Near the end of a hand lever's downward squeeze, this piece rocks the arm of a strap cutter. It is fixed to the lever's cheek, centred on a flange 22 mm across and 6.3 mm long at the pivot, and driven by a 6 mm pin 21 mm along the lever and 12 mm above the pivot line. The cutter's axis lies 43.5 mm ahead of the pivot and 13.5 mm below it. Its arm is a 6 mm pin pointing back toward the pivot, 5 degrees below level, with a 45 degree bevel on the underside of its tip that crosses the arm's axis 19 mm out. Contact must begin with the lever 15 degrees above level, and the arm must have turned 21 degrees when the lever is at 4 degrees. The bevel pushes back with about 1 kN. The load being strapped lies 30 mm below the pivot. Yearly need: 3,000.

A flat piece does the whole job, so it is cut and milled from 6 mm 42CrMo4 and hardened to 52 HRC for the sliding contact. The 6 mm thickness stays within the flange's 6.3 mm.

A ring with a 22.15 mm bore centres it, so the pin only has to turn it. At the worst point the torque is about 23 N m, and the pin, 24.2 mm from the pivot, carries about 1 kN. An eye of 7 mm radius leaves 4 mm of metal round it.

The finger ends in a 2 mm radius centred 27 mm from the pivot. It therefore sweeps 29 mm out and clears the load by 1 mm. The round nose slides along the bevel without digging in. Where the finger leaves the ring it is about 9 mm deep: 1 kN x 11.6 mm gives about 140 MPa. Fillets of 3.5 mm ease that corner.

The part in FreeCAD (millimetres):

```python
"""Nose hook."""

from math import acos, atan2, cos, degrees, hypot, radians, sin
import FreeCAD as App
import Part
from FreeCAD import Vector


def polar(r, angle, about=(0, 0)):
    return about[0] + r * cos(radians(angle)), about[1] + r * sin(radians(angle))


FAR_HUB_BUSH = (16, 20, 5.5, 0.055, (22, 6.3))
HOOK_T, HOOK_RING, HOOK_BORE, HOOK_FILLET = 6, 15.5, FAR_HUB_BUSH[4][0] + 0.15, 3.5
HOOK_NOSE, HOOK_ROOT = (*polar(27, 200), 2), (*polar(8, 225), 6.5)  # x, y, radius; the nose meets the cutter's arm when the hand lever is about 15 degrees above level
HOOK_PIN = (21, 12)
HOOK_PIN_D = 6
HOOK_EYE = 7


def belt(circles):
    """The outline round circles (x, y, r), given anticlockwise."""
    ways = [degrees(atan2(b[1] - a[1], b[0] - a[0]) - acos((a[2] - b[2]) / hypot(b[0] - a[0], b[1] - a[1])))
            for a, b in zip(circles, circles[1:] + circles[:1])]
    outline = []
    for k, (a, b) in enumerate(zip(circles, circles[1:] + circles[:1])):
        turn = (ways[k] - ways[k - 1]) % 360
        start = Vector(*polar(a[2], ways[k - 1], a))
        middle = Vector(*polar(a[2], ways[k] - turn / 2, a))
        end = Vector(*polar(a[2], ways[k], a))
        outline.append(Part.Arc(start, middle, end).toShape())
        outline.append(Part.LineSegment(end, Vector(*polar(b[2], ways[k], b))).toShape())
    return Part.Wire(outline)


def hook_plate():
    """A ring with an eye for its pin, and a finger whose round nose rocks the blade."""
    down = Vector(0, 0, -HOOK_T)
    ring = Part.Face(belt([(0, 0, HOOK_RING), (*HOOK_PIN, HOOK_EYE)])).extrude(down)
    finger = Part.Face(belt([HOOK_ROOT, HOOK_NOSE])).extrude(down)
    plate = ring.fuse(finger).removeSplitter()
    # the two corners where the finger leaves the ring
    upright = [e for e in plate.Edges if e.BoundBox.ZLength > HOOK_T / 2]
    corners = sorted(
        upright,
        key=lambda e: hypot(e.CenterOfMass.x - HOOK_ROOT[0], e.CenterOfMass.y - HOOK_ROOT[1])
    )[:2]
    return plate.makeFillet(HOOK_FILLET, corners)


bore = Part.makeCylinder(HOOK_BORE / 2, HOOK_T, Vector(0, 0, -HOOK_T))
pin_hole = Part.makeCylinder(HOOK_PIN_D / 2, HOOK_T, Vector(*HOOK_PIN, -HOOK_T))
hook = hook_plate().cut(bore).cut(pin_hole)

result = hook
Part.show(result)
```
